At the front of a 63 mm air cylinder, a closure must seal the bore and let a 20 mm piston rod through. A 65 x 2.5 mm retaining ring bears on its front; take that contact face as datum. Behind it the body's bore is 65 mm, narrowing to 64 mm, where a 60 x 2 mm O-ring seals, and a 4 mm air feed opens 7.5 mm back. The piston's face stops at 13 mm on a urethane bumper 4.5 mm thick, 34 mm inside and 54.8 mm outside, with a 56.2 mm bead at its back. The closure also carries a rod seal for a 28 x 5 mm groove and a bronze bush 24 mm outside and 6.5 mm long. Every outward stroke may end in an 11.4 kN knock. The body's front face is 6.5 mm ahead of the datum, and 4,000 closures are needed a year.

The knock decides the thickness. The bumper's floor lies 8.5 mm behind the datum, and that full depth of 6061-T6 carries the load out to the O-ring groove. Stress in the floor is estimated at 90 MPa, still to be tested. In front of the groove only a rim 2 mm thick passes the load to the retaining ring. If the ring bears on the rim's outer edge, 1.7 mm outside the groove's floor, 11.4 kN bends the rim to about 150 MPa. That is below the yield of 240 MPa, but the knock repeats, so the test must be an endurance test that loads the rim through its retaining ring.

There isn't length for both bush and rod seal in that floor, so a 35 mm boss reaches 5.5 mm forward through the ring and holds the seal. A 2 mm radius blends its root. The bumper sits in a recess 2 mm deep, with an undercut for its bead.

The O-ring groove is 60.8 mm in diameter, which squeezes the 2 mm cord to 1.6 mm. Behind the flange the nose drops to 60 mm and leaves a 2 mm wide ring of room for air from the feed.

It is turned from bar, with rim, bush seat and seal groove cut in one chucking so that the rod runs true to the bore. Hard anodising follows.

The part in OpenSCAD (millimetres):

```openscad
// Collar. The boss's face lies on z = 0.

$fn = 180;

EDGE = 0.5;  // lead-in at bore mouths and broken edges
LEAD_ANGLE = 20;  // of each cone that leads a seal in (ISO 3601-2)
MOUTH_D = 65;
SEAT_D = 64;
RING_T = 2.5;
SEAT_FLOAT = 0.2;  // a closure is pushed in so much further, against the seat's lead-in, while its ring goes in
RING_GROOVE_W = 2.65;
ROD_D = 20;
FLANGE_D = SEAT_D - 0.1;
FLANGE_T = 5.5;
// the flange's rim, caught between the retaining ring and the seat's lead-in
STOP_D = 64.6;
STOP_CHAMFER = 0.2;
FLANGE_CHAMFER = 0.3;
BOSS_D = 35;
BOSS_H = 5.5;
BOSS_CHAMFER = 1;
BOSS_ROOT_R = 2;
WIPER_D = 21.5;
COLLAR_L = 16;
NOSE_D = 60;
GASKET_Z = 2;
GASKET_GROOVE_W = 2.5;
GASKET_GROOVE_D = 60.8;
ROD_SEAL_Z = 1.5;
ROD_SEAL_GROOVE_W = 5;
ROD_SEAL_GROOVE_D = 28;
ROD_CLEAR_D = 20.6;
ROD_BUSH_SEAT_D = 24;
ROD_BUSH_L = 6.5;
BUMPER_SEAT_D = 55;
BUMPER_SEAT_DEPTH = 2;
BUMPER_LEAD = 0.3;
BUMPER_GROOVE_D = 56.4;
BUMPER_GROOVE_W = 1.1;
BUMPER_ID = 34;

// The section of a plain ring or groove.
module band(inner_d, outer_d, z, width) {
    translate([inner_d / 2, z])
        square([(outer_d - inner_d) / 2, width]);
}

// The length of a lead-in between two diameters.
function lead_length(wide_d, narrow_d) = (wide_d - narrow_d) / 2 / tan(LEAD_ANGLE);

// The outside of flange and nose, from the retaining ring's side at z to the nose's face.
function flange_rim(z, nose_z) =
    let (
        stop = STOP_D / 2,
        r = FLANGE_D / 2,
        nose = NOSE_D / 2,
        cone_z = z + RING_GROOVE_W - RING_T - SEAT_FLOAT
    ) [
        [stop - STOP_CHAMFER, z],
        [stop, z + STOP_CHAMFER],
        [stop, cone_z + lead_length(MOUTH_D, STOP_D)],
        [r, cone_z + lead_length(MOUTH_D, FLANGE_D)],
        [r, z + FLANGE_T - FLANGE_CHAMFER],
        [r - FLANGE_CHAMFER, z + FLANGE_T],
        [nose, z + FLANGE_T],
        [nose, nose_z - EDGE],
        [nose - EDGE, nose_z]
    ];

// The recess that takes a bumper, in a face at z.
function bumper_seat(z) =
    let (r = BUMPER_SEAT_D / 2) [
        [r + BUMPER_LEAD, z],
        [r, z - BUMPER_LEAD],
        [r, z - BUMPER_SEAT_DEPTH]
    ];

// The undercut at that recess's floor, for the bumper's bead.
module bumper_groove(z) {
    band(BUMPER_ID, BUMPER_GROOVE_D, z - BUMPER_SEAT_DEPTH, BUMPER_GROOVE_W);
}

// The fillet between the boss and a flange face at z.
function boss_root(z) = [
    for (a = [180:-5:90])
        [BOSS_D / 2 + BOSS_ROOT_R * (1 + cos(a)), z - BOSS_ROOT_R * (1 - sin(a))]
];

floor_z = COLLAR_L - BUMPER_SEAT_DEPTH;
bush_r = ROD_BUSH_SEAT_D / 2;

rotate_extrude()
    difference() {
        polygon(concat(
            [
                [WIPER_D / 2 + EDGE, 0],
                [BOSS_D / 2 - BOSS_CHAMFER, 0],
                [BOSS_D / 2, BOSS_CHAMFER]
            ],
            boss_root(BOSS_H),
            flange_rim(BOSS_H, COLLAR_L),
            bumper_seat(COLLAR_L),
            [
                [bush_r + EDGE, floor_z],
                [bush_r, floor_z - EDGE],
                [bush_r, floor_z - ROD_BUSH_L],
                [ROD_CLEAR_D / 2, floor_z - ROD_BUSH_L],
                [ROD_CLEAR_D / 2, ROD_SEAL_Z],
                [WIPER_D / 2, ROD_SEAL_Z],
                [WIPER_D / 2, EDGE]
            ]
        ));
        band(GASKET_GROOVE_D, SEAT_D, BOSS_H + GASKET_Z, GASKET_GROOVE_W);
        band(ROD_D, ROD_SEAL_GROOVE_D, ROD_SEAL_Z, ROD_SEAL_GROOVE_W);
        bumper_groove(COLLAR_L);
    }
```
